Job: the fixed root of a robot arm, which stands out sideways from a shoulder plate and holds the arm's first joint drive. z = 0 is the plate's face.

The plate is 8 thick, with six countersunk M5 holes on a 96 circle, the first at 0°. From z 25 to 30 the base passes a cover plate with a 111 opening. The drive is a cartridge of 70 diameter with its front face at z 137.5 and its body reaching 73 back. It has twelve radial M3 threads 6.5 behind that face, every 30° from 15°, and a 3 mm key pin, 3 behind it at 30°, standing 1.5 proud. A self-adhesive band, 7 wide, covers the radial screws. A round circuit board, 84 across, sits between plate and drive on three M2.5 screws on a 77 circle, the first at 90°; it needs about 26 mm for its plugs.

The arm and its load put 71 N m of bending on the root, and the drive 110 N m of twist. The outside is in view. We need 200 a year.

Every neighbour is round, so the base is turned from 6061 tube and painted.

The foot is 107 across, which clears the 111 opening and leaves metal on both sides of the M5 threads. They are 10 deep on the 96 circle; bending loads the worst of them with 4 × 71 / (6 × 0.096) = 493 N. Inside, the foot is bored to 86 for the board, down to a ledge at z 28 with the three M2.5 threads.

From z 30 to 46 the outside tapers to 78, and a plain tube with a 70 bore runs on to z 137.5. Its 4 mm wall has a section modulus of 16,400 mm³, so 71 N m gives about 4 MPa. The wall is that thick to take twelve countersunk radial screws. A blind keyway, 4.5 deep in the mouth, stops the key pin and so sets the cartridge's angle and depth.

CAD program (CadQuery, mm):

```python
"""Arm base."""

import cadquery as cq

PITCH = {2.5: 0.45, 5: 0.8}  # ISO 261, coarse
CLEAR = {3: 3.4}  # ISO 273, medium
TORX_SINK = 6.3
SLIP = 0.04
LEAD_IN = 0.4

D = 70  # size of the joint cartridge
SCREWS = 6  # on each circle
KEY_PIN, KEY_AT, KEY_PROUD = (3, 6), 3, 1.5
KEYWAY = (KEY_PIN[0] + SLIP, KEY_AT + KEY_PIN[0] / 2)  # width, depth
BASE_TO_SHOULDER = 240.5
SEAM_1 = -103
LINK_WALL = 4
BAND_AT = 6.5
RADIAL_SCREW = (3, 8)  # Torx; the friction of twelve carries 174 N m in size 70
BASE_D, BASE_FOOT, BASE_CONE, BASE_ROOM_D, BASE_CIRCLE = 107, 30, 46, 86, 96  # the foot's diameter, where the taper starts and ends, the board's bore, the M5 circle
BASE_L = BASE_TO_SHOULDER + SEAM_1
BASE_LEDGE = 28
CONTROLLER_CIRCLE = 77

r = D / 2
skin = r + LINK_WALL
key_angle = 180 / SCREWS
radial_angles = [(k + 0.5) * 180 / SCREWS for k in range(2 * SCREWS)]


def tapped_holes(circle, count, z, start, d, depth):
    """Blind tapped holes that go up from z, each with its deeper core hole."""
    spots = cq.Workplane("XY", origin=(0, 0, z)).polarArray(circle / 2, start, 360, count)
    threads = spots.circle(d / 2).extrude(depth)
    cores = (
        cq.Workplane("XY", origin=(0, 0, z))
        .polarArray(circle / 2, start, 360, count)
        .circle((d - PITCH[d]) / 2)
        .extrude(depth + 2 * PITCH[d])
    )
    return threads.union(cores)


# A turned piece's outline, as (radius, z)
base = (
    cq.Workplane("XZ")
    .polyline([
        (BASE_ROOM_D / 2, 0),
        (BASE_D / 2, 0),
        (BASE_D / 2, BASE_FOOT),
        (skin, BASE_CONE),
        (skin, BASE_L),
        (r + LEAD_IN, BASE_L),
        (r, BASE_L - LEAD_IN),
        (r, BASE_LEDGE),
        (BASE_ROOM_D / 2, BASE_LEDGE),
    ])
    .close()
    .revolve(360, (0, 0, 0), (0, 1, 0))
)

# The groove in the seat's mouth; a module's key pin finds its angle and its depth there
keyway = (
    cq.Workplane("XY", origin=(0, 0, BASE_L))
    .center(r, 0)
    .slot2D(2 * KEY_PROUD + KEYWAY[0], KEYWAY[0])
    .extrude(-KEYWAY[1])
    .rotate((0, 0, 0), (0, 0, 1), key_angle)
)
base = base.cut(keyway)

base = base.cut(tapped_holes(BASE_CIRCLE, 6, 0, 0, 5, 10))
base = base.cut(tapped_holes(CONTROLLER_CIRCLE, 3, BASE_LEDGE, 90, 2.5, 6))

# The countersunk holes for the radial screws under a band; this base has all twelve
screw_r = CLEAR[RADIAL_SCREW[0]] / 2
head_r = TORX_SINK / 2 + 0.3
outer = skin + 0.1
inner = skin - 0.2 - LINK_WALL
screw_hole = (
    cq.Workplane("XY", origin=(0, 0, BASE_L - BAND_AT))
    .polyline([
        (inner, 0),
        (outer, 0),
        (outer, head_r),
        (outer - (head_r - screw_r), screw_r),
        (inner, screw_r),
    ])
    .close()
    .revolve(360, (0, 0, 0), (1, 0, 0))
)
for angle in radial_angles:
    base = base.cut(screw_hole.rotate((0, 0, 0), (0, 0, 1), angle))

result = base
```
